Job: to keep the winding's heads off the iron at each end of a 200 V servo motor's stator, and out of the rotor's way. Heights are from the end face of the iron, radii from the axis, in mm.

- Iron: bore 42; twelve teeth 5 wide. Slots run from 22.5 to 30.5, measured along a tooth, with mouths 2.5 wide.
- Slot liners follow the slots and end 2.5 above the iron.
- Coils, wound on the teeth, lie between radii 23.6 and 29.8. Their heads build up to 4 thick.
- Creepage from coil to iron: at least 2.5.
- The 41 mm rotor passes through.
- Connecting wires cross 8.2 above the iron. The bracket's room is 67 round, with one flat 32.2 from the axis, facing a tooth.
- It is varnished in place and runs hot.
- 40,000 a year.

Glass-filled PBT stands the heat and the pull of winding, and moulding gives all twelve teeth in one piece.

The base is 2.5 thick, which is the creepage asked for, and level with the ends of the liners. Its openings repeat the slots, so the liners pass straight through.

Two walls hold each coil. Inside, a horn 9 wide and 1.4 thick stands on every tooth, beyond radius 21, clear of the rotor. Outside runs a twelve-sided rim about 1.3 thick. Both are 7 high: the coils' heads reach 6.5, and the connecting wires still pass above.

The rim's flats lie behind the teeth, 31.9 from the axis, so one of them fits under the flat in the bracket. A round rim through its corners would be 33 in radius and foul it. The horns and the rim taper away from the face on the iron, where the mould parts. The bore and the slots' openings are straight, to match the iron and the liners; at only 2.5 deep they still leave the mould.

The part in build123d (millimetres):

```python
"""End insulator."""

from math import cos, radians, sin, tan
from build123d import *

TEETH, STATOR_BORE, TOOTH_W = 12, 42, 5
TOOTH_TIP, SLOT_FLOOR, SLOT_MOUTH, SLOT_R = 22.5, 30.5, 2.5, 0.8  # measured along a tooth
INSULATOR_T, INSULATOR_WALL, INSULATOR_H, INSULATOR_HORN = 2.5, 1.4, 7, 9  # 2.5 of creepage from the coils' heads to the iron


def slope(angle):
    return tan(radians(angle))


def polar(radius, angle):
    return radius * cos(radians(angle)), radius * sin(radians(angle))


def turned(point, angle):
    """A corner (x, y) or (x, y, radius), turned about the origin."""
    c, s = polar(1, angle)
    return (point[0] * c - point[1] * s, point[0] * s + point[1] * c, *point[2:])


def figure(corners, plane=Plane.XY):
    """A closed sketch through corners (x, y); a third number rounds that corner."""
    with BuildSketch() as sketch:
        with BuildLine():
            Polyline(*[c[:2] for c in corners], close=True)
        make_face()
        for radius in sorted({c[2] for c in corners if len(c) > 2}):
            spots = [Vector(c[:2]) for c in corners if c[2:] == (radius,)]
            fillet([v for v in sketch.vertices() if any((Vector(v) - s).length < 1e-6 for s in spots)], radius)
    face = sketch.sketch.face()
    return plane * (face if face.normal_at().Z > 0 else -face)


def drafted(sketch, start, end, draft, edge=0):
    """The sketch drawn from height start to height end, narrowing by the draft; edge rounds the far end."""
    with BuildPart() as prism:
        extrude(sketch, amount=abs(end - start), taper=draft)
        if edge:
            fillet(prism.faces().sort_by(Axis.Z)[-1].edges(), edge)
        if end < start:
            mirror(about=Plane.XY, mode=Mode.REPLACE)
    return prism.part.moved(Pos(0, 0, start))


def rounded(length, width, radius):
    with BuildSketch() as sketch:
        RectangleRounded(length, width, radius)
    return sketch.sketch


def slot_corners(inset=0.0):
    """One half of a slot that lies on +x: the corner under the tooth's tip, the corner at its root, and the middle of the floor."""
    half = 180 / TEETH
    side = [turned((u, TOOTH_W / 2 + inset, SLOT_R - inset), -half) for u in (TOOTH_TIP + inset, SLOT_FLOOR - inset)]
    return [*side, ((SLOT_FLOOR - inset) / cos(radians(half)), 0, SLOT_R - inset)]


def mirrored(corners):
    """A half outline that ends on the x axis, made whole."""
    return corners + [(c[0], -c[1], *c[2:]) for c in corners[-2::-1]]


def slot_outline():
    """A slot with its mouth, which runs on into the bore."""
    half = 180 / TEETH
    lip = TOOTH_TIP / cos(radians(half)) - SLOT_MOUTH / 2 * slope(half)
    return mirrored([(STATOR_BORE / 2 - 1, -SLOT_MOUTH / 2), (lip, -SLOT_MOUTH / 2), *slot_corners()])


outer = SLOT_FLOOR + INSULATOR_WALL
with BuildSketch() as rim:
    RegularPolygon(outer, TEETH, major_radius=False, rotation=180 / TEETH)
with BuildSketch() as room:
    RegularPolygon(SLOT_FLOOR + 0.1, TEETH, major_radius=False, rotation=180 / TEETH)
with BuildPart() as insulator:
    add(drafted(rim.sketch, 0, INSULATOR_H, 0.6))
    add(drafted(room.sketch, INSULATOR_H, INSULATOR_T, 1), mode=Mode.SUBTRACT)
    with BuildSketch():
        Circle(TOOTH_TIP - INSULATOR_WALL - 0.1)
        with PolarLocations(0, TEETH, 180 / TEETH):
            add(figure(slot_outline()))
    extrude(amount=INSULATOR_T, mode=Mode.SUBTRACT)
    with PolarLocations(TOOTH_TIP - INSULATOR_WALL / 2, TEETH):  # horns keep the coils out of the bore
        add(drafted(rounded(INSULATOR_WALL, INSULATOR_HORN, 0.3), INSULATOR_T, INSULATOR_H, 0.8))

result = insulator.part
```
